This is the table of a self-driving inspection cart, 25 a year, lying on a steel frame and carrying a 115 kg cabinet, a 30 kg mast and a 12 kg controller. From its centre in mm, the frame's M8 threads lie at (±285, ±160), (±285, ±480), (0, ±538) and (205 and 420, −315 and −538), and a lifting column with a 296 mm square foot at (375, −450) sends four M10 screws on a 270 mm square through to the same frame. Screwed down from above are the cabinet's plinth with M8 at (−422 and −28, −563 and 183) and (−488 and 38, −447.5 and 67.5), the controller with M8 at (156 and 344, −151 and 166), the mast with M10 on a 164 mm square about (55, 320), and a cable guard with M6 at (95 and 131, −550), while cables pass at (−100, −300) and (−400, −120) through 60 mm grommets and at (130, −450) through a 30 mm one.

Eighteen screws come from above with no room for nuts, so the plate must hold threads. Aluminium 6061-T6, 12 mm thick, gives M8 a depth of 1.5 diameters and M10 1.2. In steel the same plate would weigh nearly three times its 41 kg.

The column's foot sets the outline: it reaches 523 mm sideways and 598 mm forward, so the deck measures 1050 × 1200 mm. The column's four holes are plain 11 mm clearances, because its moment belongs in the steel frame and the deck is only clamped between.

Fourteen countersunk M8 screws tie the deck to the frame. Their heads lie flush, so that plinth and feet can stand over them.

The outline and cable holes are laser-cut; threads and countersinks are cut afterwards. The edges are deburred and the aluminium is left bare, which suits a working surface.

CAD program (CadQuery, mm):

```python
"""Deck. The origin lies on the floor, under the deck's centre; the deck's top is at z = 300."""

import cadquery as cq

CLEARANCE = {8: 9, 10: 11}
SUNK_HEAD = 2.24
DECK = dict(wide=1050, long=1200, t=12, top=300, cable_holes=[(-100, -300, 60), (-400, -120, 60), (130, -450, 30)])
TUB = dict(half=310)
CABINET = dict(x0=-515, x1=65, y0=-590, y1=210)
ANNEX = dict(y0=-195, y1=210)  # 120 clear of the plate that the column lifts, so that nobody's arm is crushed (ISO 13854)
PLINTH = dict(wide=50, inset=2)
COLUMN = dict(x=375, y=-450, pitch=270)
GUARD = dict(x=78, y=-585, wide=70, pitch=36)
MAST = dict(x=55, y=320, foot=200)
CONTROLLER = dict(size=(218, 295, 462))


def grid(wide, long, x=0, y=0):
    """The four corners of a hole pattern."""
    return [(x + i * wide / 2, y + j * long / 2) for j in (-1, 1) for i in (-1, 1)]


DECK_BOLTS = ([(side * (TUB["half"] - 25), y) for side in (-1, 1) for y in (-480, -160, 160, 480)]
              + [(x, y) for x in (205, 420) for y in (-538, -315)] + [(0, y) for y in (-538, 538)])
COLUMN_BOLTS = grid(COLUMN["pitch"], COLUMN["pitch"], COLUMN["x"], COLUMN["y"])

MIDDLE_X = (CABINET["x0"] + CABINET["x1"]) / 2
MIDDLE_Y = (CABINET["y0"] + CABINET["y1"]) / 2
RAIL_LONG = dict(end=CABINET["x1"] - CABINET["x0"] - 2 * PLINTH["inset"] - 2,
                 side=CABINET["y1"] - CABINET["y0"] - 2 * (PLINTH["inset"] + PLINTH["wide"]) - 1)

PLINTH_BOLTS = (grid(RAIL_LONG["end"] - 2 * 90, RAIL_LONG["side"] + PLINTH["wide"] + 1, MIDDLE_X, MIDDLE_Y)
                + grid(RAIL_LONG["end"] + 2 - PLINTH["wide"], RAIL_LONG["side"] - 2 * 90, MIDDLE_X, MIDDLE_Y))
CONTROLLER_BOLTS = grid(CONTROLLER["size"][0] - 30, CONTROLLER["size"][1] + 22, 250, (ANNEX["y0"] + ANNEX["y1"]) / 2)
GUARD_BOLTS = [(GUARD["x"] + GUARD["wide"] / 2 + side * GUARD["pitch"] / 2, GUARD["y"] + 35) for side in (-1, 1)]
MAST_BOLTS = grid(MAST["foot"] - 36, MAST["foot"] - 36, MAST["x"], MAST["y"])

DECK_TAPPED = {6: GUARD_BOLTS, 8: PLINTH_BOLTS + CONTROLLER_BOLTS, 10: MAST_BOLTS}

deck = (
    cq.Workplane("XY", origin=(0, 0, DECK["top"]))
    .rect(DECK["wide"], DECK["long"])
    .extrude(-DECK["t"])
    .edges("|Z")
    .fillet(10)
    # clearance holes for ISO 10642 heads
    .pushPoints(DECK_BOLTS)
    .cskHole(CLEARANCE[8], SUNK_HEAD * 8, 90)
    .pushPoints(COLUMN_BOLTS)
    .hole(CLEARANCE[10])
)
for m, places in DECK_TAPPED.items():
    deck = deck.pushPoints(places).hole(m)
for x, y, d in DECK["cable_holes"]:
    deck = deck.pushPoints([(x, y)]).hole(d)

result = deck
```
